- Sits on one end of a stator tooth and keeps the coil's turns off the steel. The coil is wound over it, and on the rear end it also carries a flat connection board.
- Datum: its seat on the tooth's end, and the tooth's axis; radii are from the motor's axis.
- Tooth: 11.2 mm wide, free for the coil from radius 43.2 to 54.1 mm. The rotor needs everything inside 42 mm.
- Coil: three layers of 1.69 mm wire, at 1.73 mm pitch. Its start leaves upward at radius 54.8 mm, 1 mm to the minus side of the tooth's axis.
- Slot paper on both flanks stands 2.5 mm above the seat.
- Afterwards a steel ring slides over from outside along the motor's axis. Its notch at this tooth is 11.2 mm wide and reaches out to 55.6 mm.
- The board's underside lies 11.5 mm above the seat.
- Winding tension; 120 °C, 200 V, varnish.
- 720,000 a year, one shape for both ends.

At 120 °C under tight wire I want a plastic that keeps its shape, so it is PPS with 40% glass. It is moulded in a plain two-part tool that opens along the height.

The middle is a saddle, 11 mm wide and 4.7 mm high. Its flanks rise straight for 2.5 mm, as far as the slot paper reaches, then round over with a 2.2 mm radius that the first layer bends around. It is cored from below, which keeps the walls even.

Three layers end at 4.7 + 3 x 1.73 = 9.9 mm. The supports for the board go up to 11.5 mm, so it clears the wire by 1.6 mm. On the rotor's side this is a cheek, 17 mm wide, cut to the 42 mm radius; it also holds the turns in. On the outer side only a post remains, 1.35 x 3.2 mm. It ends at 55.5 mm, so the steel ring's notch passes it, and it stands to one side of the start lead.

The model, in FreeCAD:

```python
"""Tooth insulator. A saddle that lifts the coil's end off the tooth, between a cheek and a post that carry the connection ring; the post passes the yoke's notch."""

import math

import FreeCAD as App
import Part
from FreeCAD import Vector

STATOR_BORE = 84
TOOTH_W = 11.2
SHOE_AT = 43.2
YOKE_AT = 54.1
SADDLE_H, SADDLE_R, CHEEK_H, CHEEK_W, CHEEK_T, CHEEK_POST_W = 4.7, 2.2, 11.5, 17, 1.35, 3.2

inner, outer, width = SHOE_AT - 0.05, YOKE_AT + 0.05, TOOTH_W - 0.2


def rectangle(x0, y0, x1, y1, radius, z):
    """Closed wire of a rectangle at height z, with rounded corners if radius is not 0."""
    if radius == 0:
        return Part.makePolygon([Vector(x0, y0, z), Vector(x1, y0, z), Vector(x1, y1, z),
                                 Vector(x0, y1, z), Vector(x0, y0, z)])
    centres = [(x1 - radius, y1 - radius), (x0 + radius, y1 - radius),
               (x0 + radius, y0 + radius), (x1 - radius, y0 + radius)]
    arcs = [Part.makeCircle(radius, Vector(x, y, z), Vector(0, 0, 1), 90 * i, 90 * (i + 1))
            for i, (x, y) in enumerate(centres)]
    edges = []
    for i, arc in enumerate(arcs):
        following = arcs[(i + 1) % 4]
        edges += [arc, Part.makeLine(arc.Vertexes[-1].Point, following.Vertexes[0].Point)]
    return Part.Wire(edges)


def tapered_block(x0, y0, x1, y1, radius, height, taper):
    """Block on the XY plane whose sides lean inwards by taper degrees."""
    d = height * math.tan(math.radians(taper))
    bottom = rectangle(x0, y0, x1, y1, radius, 0)
    top = rectangle(x0 + d, y0 + d, x1 - d, y1 - d, max(radius - d, 0), height)
    return Part.makeLoft([bottom, top], True, True)


# saddle
x = inner - 0.5
top_y = width / 2 - SADDLE_H / math.tan(math.radians(89))
profile = Part.makePolygon([Vector(x, -width / 2, 0), Vector(x, width / 2, 0),
                            Vector(x, top_y, SADDLE_H), Vector(x, -top_y, SADDLE_H),
                            Vector(x, -width / 2, 0)])
saddle = Part.Face(profile).extrude(Vector(outer - inner + 1.5, 0, 0))
saddle = saddle.makeFillet(SADDLE_R, [e for e in saddle.Edges
                                      if e.CenterOfMass.z > SADDLE_H - 0.01
                                      and abs(e.CenterOfMass.y) > 1])

# cheek, hollowed to the stator's bore; the cone's seam is turned away from it
cheek = tapered_block(inner - 4, -CHEEK_W / 2, inner, CHEEK_W / 2, 0, CHEEK_H, 0.6)
bore = Part.makeCone(STATOR_BORE / 2,
                     STATOR_BORE / 2 + CHEEK_H * math.tan(math.radians(0.6)), CHEEK_H)
cheek = cheek.cut(bore.rotated(Vector(0, 0, 0), Vector(0, 0, 1), 180))

# post
post_y = 0.2 - width / 2
post = tapered_block(outer, post_y, outer + CHEEK_T, post_y + CHEEK_POST_W, 0.4, CHEEK_H, 0.6)

# pocket under the saddle
pocket_y = width / 2 - CHEEK_T
pocket = tapered_block(inner + 0.5, -pocket_y, outer - 0.5, pocket_y, 1.2, SADDLE_H - CHEEK_T, 6)

result = saddle.multiFuse([cheek, post]).removeSplitter().cut(pocket).removeSplitter()
Part.show(result)
```
